- Carries a mower's drive wheel and turns it at 43 rpm with 4.5 Nm, 6.7 Nm at peak.
- Datum: the gearbox's mounting face, on the shaft's axis; plus is outward.
- Gear carrier: hexagon bore 8 mm across flats, from −21.5 to −17.5 mm.
- Ball bearing 6001 (12 × 28 × 8) from −16 to −8 mm. It must locate the shaft both ways.
- Needle bearing HK1210, centred at +6.5 mm; its needles run directly on the shaft.
- Lip seal for a 12 mm shaft, from +12.7 to +19.7 mm, fitted from outside.
- Wheel hub: hexagon socket 9.1 mm across flats and 20.6 mm long, starting at +23 mm, drawn on by a central M5 screw.
- Worst load: 1,000 N across the shaft at +39.25 mm, when the wheel drops off a kerb.
- Wet grass outside the seal. 4,000 a year.

Needles running on the shaft need a hard, ground surface, while the kerb load wants a tough core. Case-hardening steel 16MnCr5 gives both. The shaft is turned, milled at its ends, hardened where needles and seal run, and ground to 12 mm.

The load is worst at the root of the wheel's hexagon: 1,000 N × 16.25 mm over 76 mm³, or 214 MPa. Under the needles it is 1,000 × 32.75 over 170 mm³, or 193 MPa. The hardened steel's core carries both with about twice the strength.

A 15 mm collar and a circlip groove hold the ball bearing between them, on a journal of 12.01 mm. The inner hexagon measures 8.02 mm, for a press fit in the carrier. The outer one measures 9 mm and has an M5 thread 12 mm deep. Before it, a cone from 11 to 12 mm leads the seal's lip on to its journal.

The finished shaft is blackened, but outside the lip that alone does not protect this steel from wet grass: rust would roughen the lip's track and seize the hub on its hexagon. So the shaft is also coated with waterproof grease from the lip to its end at +43 mm when the wheel is fitted; the grease must be renewed every year.

The model, in CadQuery:

```python
"""Output shaft, blackened; greased from the seal's lip to its outer end when the wheel is fitted."""

import math
import cadquery as cq

PITCH = {3: 0.5, 4: 0.7, 5: 0.8, 6: 1, 8: 1.25}
SHAFT_D = 12
SHAFT_HEX = 9
SHAFT_SHOULDER_Z = 23
SHAFT_END_Z = 43
SHAFT_COLLAR_D = 15
SHAFT_DRIVE_HEX = 8.02
SEAL_LEAD_D, SEAL_LEAD_L = 11, 2  # the cone that leads the seal's lip on to the journal
BALL_JOURNAL_D = 12.01
BALL_W = 8
BALL_Z = -16
CIRCLIP_GROOVE_D, CIRCLIP_GROOVE_W = 11.5, 1.1  # DIN 471
END_THREAD = 12
STAGES = [(8, 19, 0.3, -46, -42.5, 2.4), (17, 14, -0.13, -39.5, -33.3, 2.7), (8, 19, 0.3, -30, -21.8, 4)]
STAGE_PLAY = 0.3


def slope(angle):
    return math.tan(math.radians(angle))


def turn(corners):
    """Revolves a half section of corners (r, z) about z."""
    return cq.Workplane("XZ").polyline(corners).close().revolve(360, (0, 0, 0), (0, 1, 0))


def tapped_end(m, z, depth):
    """Section of a blind tapped hole, from the drill's point to the face at z; depth has the hole's direction."""
    way, core = math.copysign(1, depth), (m - PITCH[m]) / 2
    drilled = z + depth + way * 3
    return [(0, drilled + way * core * slope(20)), (core, drilled), (core, z + depth), (m / 2, z + depth), (m / 2, z)]


SHAFT_START_Z = STAGES[-1][4] + STAGE_PLAY
COLLAR_FACE_Z, GROOVE_Z = SHAFT_START_Z + STAGES[-1][5], BALL_Z + BALL_W
OUTPUT_SHAFT = [(0, SHAFT_START_Z), (SHAFT_DRIVE_HEX / 2, SHAFT_START_Z), (SHAFT_DRIVE_HEX / 2 + 1, SHAFT_START_Z + 1), (SHAFT_DRIVE_HEX / 2 + 1, COLLAR_FACE_Z), (SHAFT_COLLAR_D / 2, COLLAR_FACE_Z), (SHAFT_COLLAR_D / 2, BALL_Z), (BALL_JOURNAL_D / 2, BALL_Z),
                (BALL_JOURNAL_D / 2, GROOVE_Z), (CIRCLIP_GROOVE_D / 2, GROOVE_Z), (CIRCLIP_GROOVE_D / 2, GROOVE_Z + CIRCLIP_GROOVE_W), (SHAFT_D / 2, GROOVE_Z + CIRCLIP_GROOVE_W),
                (SHAFT_D / 2, SHAFT_SHOULDER_Z - SEAL_LEAD_L), (SEAL_LEAD_D / 2, SHAFT_SHOULDER_Z), (SEAL_LEAD_D / 2, SHAFT_END_Z - 1), (SEAL_LEAD_D / 2 - 1, SHAFT_END_Z)]


def hexagon_end(shaft, flats, z0, z1):
    """Mills a hexagon on a shaft."""
    waste = (
        cq.Workplane("XY", origin=(0, 0, z0))
        .circle(flats)
        .polygon(6, flats / math.cos(math.pi / 6))
        .extrude(z1 - z0)
    )
    return shaft.cut(waste)


shaft = turn([*OUTPUT_SHAFT, *tapped_end(5, SHAFT_END_Z, -END_THREAD)[::-1]])
shaft = hexagon_end(shaft, SHAFT_HEX, SHAFT_SHOULDER_Z, SHAFT_END_Z)
shaft = hexagon_end(shaft, SHAFT_DRIVE_HEX, SHAFT_START_Z, COLLAR_FACE_Z)

result = shaft
```
